Close the gearbox on the side of a robot's shoulder and carry the outer ends of two gear shafts. Positions are in mm from the shoulder axis, x rearward and y up; heights are from the joint face.

The slow shaft's bearing, 42 × 15 mm, sits at (102.5, −99), height 51 to 66, and loads the cover with about 9 kN at peak. The second, 35 × 11 mm, sits at (166.4, −106.8), height 51 to 62, with about 3 kN. Neither seat should move more than 0.05 mm. Gears of 110 and 70 mm turn on these shafts below the bearings, and the motor's 21 mm pinion turns at (189, −144), up to height 20.

The housing has M8 threads at (−43, 58), (55, 56), (127, −5), (200, −67), (224, −168), (103, −170), (21, −113), (−49, −46) and (25, −167), and 8 mm pins: a round dowel at (230, −128) and a diamond pin at (−73, 8). Customers hang brackets on three M8 threads at (−40, 32), (54, 32) and (7, −49). Oil must drain here. Build 1,500 a year; nothing should stick out to catch a sleeve.

Stiffness at the 9 kN bearing decides this part, so it is a deep box in sand-cast iron rather than a light lid. Walls are about 7 mm, the outer face 8 mm, and the box stands 120 mm high.

Both bearing seats sit on long bosses that hang from the outer face. Alone, these would lean under load. Six ribs, 8 mm thick at the root, tie them to each other and to the screw and dowel lugs in the wall. I estimate about 0.025 mm of movement at the slow shaft's seat, still to be tested.

Nine long M8 screws pass through the full height, with their heads seated 13 mm below the face. The three bracket threads are on low bosses, thickened inside so the tapped holes don't reach the oil. A round boss near the lower edge carries the M10 × 1 drain plug. Its hole sits at (156, −165), 19 mm below the boss's centre. At the centre it would lie 25 to 28 mm above the floor of the box, and about half a litre of old oil would stay inside. The low hole leaves less than 10 mm of oil around the drain and 14 to 17 mm ahead of the screw lug at (103, −170), which dams the floor: about 0.2 litre in all.

Both seats and both dowel holes are cut from the joint side in one set-up, which keeps the shafts in line.

CAD program (CadQuery, mm):

```python
"""Gear cover. The joint face, from which the brief counts heights, is at z = 115; x and y are as in the brief."""

import cadquery as cq
from math import acos, atan2, copysign, cos, degrees, dist, radians, sin, tan


def polar(radius, angle, centre=(0, 0)):
    return centre[0] + radius * cos(radians(angle)), centre[1] + radius * sin(radians(angle))


def heading(a, b):
    return degrees(atan2(b[1] - a[1], b[0] - a[0]))


def centres(a, b):
    """Centre distance of two gears whose shifts cancel."""
    return a[0] * (a[1] + b[1]) / 2


def apex(a, from_a, b, from_b):
    """The point at these distances from a and b, to the left of the line from a to b."""
    span = dist(a, b)
    return polar(from_a, heading(a, b) + degrees(acos((from_a**2 + span**2 - from_b**2) / (2 * from_a * span))), a)


DRAFT, LEAD_IN = 1.5, 0.5
BOSS_BLEND = 3
SAND_STOCK = 3
DRILL_POINT, JIG_POINT = 140, 118
B6202_OUTSIDE, B32004_OUTSIDE = 35, 42
GEAR_WALL = 115
TOP_BEARINGS = 166
PINION_2_ANGLE = -44
# Gears: module, teeth
MAIN_WHEEL, MAIN_PINION = (2.5, 100), (2.5, 14)
SECOND_WHEEL, LAY_SHAFT = (1.25, 86), (1.25, 17)
FIRST_WHEEL, MOTOR_PINION = (1, 68), (1, 19)
IRON_WALL = 8
COVER_PLAN = [(3, 2, 88), (-9, -128, -14), (27, -164, 22), (222, -166, 20), (186, -100, 56)]
COVER_FACE = 235
MOTOR_2, PINION_2 = (189, -144), polar(centres(MAIN_WHEEL, MAIN_PINION), PINION_2_ANGLE)
LAY_2 = apex(PINION_2, centres(SECOND_WHEEL, LAY_SHAFT), MOTOR_2, centres(FIRST_WHEEL, MOTOR_PINION))
COVER_SCREWS = [(-43, 58), (55, 56), (127, -5), (200, -67), (224, -168), (103, -170), (21, -113), (-49, -46), (25, -167)]
COVER_DOWELS = [(230, -128), (-73, 8)]
COVER_BOSSES, COVER_DISC = [(-40, 32), (54, 32), (7, -49)], (156, -146)
COVER_DRAIN = (156, -165)  # low on the disc, so that less old oil stays in the box
COVER_RIBS = [(PINION_2, end) for end in (LAY_2, COVER_SCREWS[2], COVER_SCREWS[5], COVER_SCREWS[6])] + [(LAY_2, end) for end in (COVER_SCREWS[3], COVER_DOWELS[0])]
RIB_ROOT, RIB_BLEND, RIB_EDGE = 8, 3, TOP_BEARINGS + 4  # thickness at the cover's face, fillet, and level of the free edge


def arcs_of(plan, inset=0.0):
    """The corners of a plan, moved inward: centre, signed radius, and the directions of the outward normal before and after."""
    normals = [heading(a, b) - degrees(acos((a[2] - b[2]) / dist(a[:2], b[:2]))) for a, b in zip(plan, plan[1:] + plan[:1])]
    for (x, y, r), before, after in zip(plan, normals[-1:] + normals[:-1], normals):
        sweep = (after - before) % 360 if r > 0 else -((before - after) % 360)
        yield (x, y), r - inset, before, before + sweep


def outline(plan, z=0.0, inset=0.0):
    if len(plan) == 1:
        x, y, r = plan[0]
        return cq.Wire.makeCircle(r - inset, cq.Vector(x, y, z), cq.Vector(0, 0, 1))
    bends = [[polar(r, angle, centre) for angle in (a, (a + b) / 2, b)] for centre, r, a, b in arcs_of(plan, inset)]
    path = cq.Workplane("XY", origin=(0, 0, z)).moveTo(*bends[-1][2])
    for start, middle, end in bends:
        path = path.lineTo(*start).threePointArc(middle, end)
    return path.close().val()


def nearest(point, plan):
    """The point of a plan's outline that is nearest to the given one."""
    arcs, feet = list(arcs_of(plan)), []
    for (centre, r, a, b), (next_centre, next_r, next_a, _) in zip(arcs, arcs[1:] + arcs[:1]):
        middle, half = (a + b) / 2, abs(b - a) / 2
        turn = (heading(centre, point) + (180 if r < 0 else 0) - middle + 180) % 360 - 180
        feet.append(polar(r, middle + max(-half, min(half, turn)), centre))
        (x, y), end = polar(r, b, centre), polar(next_r, next_a, next_centre)
        dx, dy = end[0] - x, end[1] - y
        along = max(0, min(1, ((point[0] - x) * dx + (point[1] - y) * dy) / (dx**2 + dy**2)))
        feet.append((x + along * dx, y + along * dy))
    return min(feet, key=lambda foot: dist(foot, point))


def block(plan, start, end, edge=0.0, inset=0.0, draft=DRAFT):
    """A plan drawn out from one level to another, narrowing by the draft, with its last edge rounded."""
    taper = abs(end - start) * tan(radians(draft))
    body = cq.Workplane(obj=cq.Solid.makeLoft([outline(plan, start, inset), outline(plan, end, inset + taper)], True))
    return body.faces(">Z" if end > start else "<Z").edges().fillet(edge) if edge else body


def bosses(points, d, root, tip, edge=1.5, draft=2):
    """Round cast bosses, d across at their tips."""
    return [block([(x, y, d / 2 + abs(tip - root) * tan(radians(draft)))], root, tip, edge, draft=draft) for x, y in points]


def lugs(points, d, root, tip, plan, draft=2):
    """Bosses in a cored room, joined to its wall."""
    r = d / 2 + abs(tip - root) * tan(radians(draft))
    return [block([(*point, r), (*nearest(point, plan), r)], root, tip, draft=draft) for point in points]


def seams(combined, *parts):
    """The edges along which the surfaces of the parts meet."""
    skins = [cq.Compound.makeCompound(part.val().Shells()) for part in parts]

    def shared(edge):
        middle = cq.Vertex.makeVertex(*edge.positionAt(0.5).toTuple())
        return sum(skin.distance(middle) < 0.001 for skin in skins) > 1

    return combined.edges().filter(shared)


def blended(body, radius, *others):
    """A body with others joined to it, and a fillet round the root of each."""
    for other in others:
        body = seams(body.union(other), body, other).fillet(radius)
    return body


def without(body, tools):
    for tool in tools:
        body = body.cut(tool)
    return body


def turned(points, *profile):
    """Round tools at these points, with a profile of (radius, level)."""
    tool = cq.Workplane("XZ").polyline(profile).close().revolve(360, (0, 0, 0), (0, 1, 0)).val()
    return [cq.Workplane(obj=tool.moved(cq.Location(cq.Vector(x, y, 0)))) for x, y in points]


def point_length(d, angle):
    return d / 2 / tan(radians(angle) / 2)


def stepped(points, top, floor, d, drill, deep):
    """Finished or tapped holes, each in a deeper drilled one."""
    way = copysign(1, floor - top)
    return turned(
        points,
        (0, top),
        (d / 2, top),
        (d / 2, floor),
        (drill / 2, floor),
        (drill / 2, top + way * deep),
        (0, top + way * (deep + point_length(drill, DRILL_POINT))),
    )


def spots(points, level, d):
    return turned(points, (0, level), (d / 2, level), (d / 2, COVER_FACE + 23), (0, COVER_FACE + 23))


def recess(point, d):
    low = TOP_BEARINGS - SAND_STOCK - 15
    return turned([point], (0, low), (d / 2, low), (d / 2, TOP_BEARINGS), (0, TOP_BEARINGS))


def seat(point, floor, d):
    r = d / 2
    return turned([point], (0, TOP_BEARINGS), (r + LEAD_IN, TOP_BEARINGS), (r, TOP_BEARINGS + LEAD_IN), (r, floor), (0, floor))


def gear_cover_skin():
    pads = bosses(COVER_BOSSES, 21, COVER_FACE - 1, COVER_FACE + 7, draft=8) + bosses([COVER_DISC], 62, COVER_FACE - 6, COVER_FACE + 7, 3, 5)
    return blended(block(COVER_PLAN, GEAR_WALL - SAND_STOCK, COVER_FACE, 10, draft=2), BOSS_BLEND, *pads)


def gear_cover_room():
    low, bearings = GEAR_WALL - SAND_STOCK, TOP_BEARINGS - SAND_STOCK
    bare = block(COVER_PLAN, low, COVER_FACE - IRON_WALL, 4, 7, 2)
    bare = without(bare, lugs(COVER_SCREWS + COVER_DOWELS, 17, COVER_FACE, low - 2, COVER_PLAN, 1))
    bare = without(bare, bosses([PINION_2], 54, COVER_FACE, bearings) + bosses([LAY_2], 46, COVER_FACE, bearings))
    ribs = [block([(*at, RIB_ROOT / 2) for at in rib], COVER_FACE, RIB_EDGE, 1, draft=1) for rib in COVER_RIBS]
    room = seams(without(bare, ribs), bare, *ribs).fillet(RIB_BLEND)
    room = without(room, bosses(COVER_BOSSES, 18, COVER_FACE, COVER_FACE - 18))
    room = room.union(block([(*PINION_2, 18)], bearings, COVER_FACE - 12, 6))
    return room.union(block([(*LAY_2, 14.5)], bearings, COVER_FACE - 20, 6))


blank = gear_cover_skin().cut(gear_cover_room())

# Joint face
piece = blank.cut(cq.Workplane("XY", origin=(0, 0, GEAR_WALL)).rect(1000, 1000).extrude(-60))

# Bearings
piece = without(piece, recess(PINION_2, 60) + recess(LAY_2, 50))
piece = without(piece, seat(PINION_2, 181, B32004_OUTSIDE) + seat(LAY_2, 177, B6202_OUTSIDE))

# Screw holes, with a mouth that sinks the fixture's screws below the finished face, and a spot face for the head
cast = GEAR_WALL - SAND_STOCK
screw_holes = turned(
    COVER_SCREWS,
    (0, cast),
    (7, cast),
    (7, cast + 7.5),
    (4.5, cast + 7.5 + point_length(14 - 9, JIG_POINT)),
    (4.5, 222),
    (7.5, 222),
    (7.5, COVER_FACE + 16),
    (0, COVER_FACE + 16),
)
piece = without(piece, screw_holes)

# Dowels
piece = without(piece, stepped(COVER_DOWELS, GEAR_WALL, GEAR_WALL + 11, 8, 7.8, 12))

# Drain, M10 x 1, and bosses, M8
piece = without(piece, spots([COVER_DRAIN], COVER_FACE + 5, 15) + spots(COVER_BOSSES, COVER_FACE + 5, 26))
piece = without(piece, stepped(COVER_BOSSES, COVER_FACE + 5, COVER_FACE - 9, 8, 6.8, 14 + 2.5 * 1.25))
piece = without(piece, stepped([COVER_DRAIN], COVER_FACE + 5, COVER_FACE - 11, 10, 9, 16 + 2.5 * 1))

result = piece
```
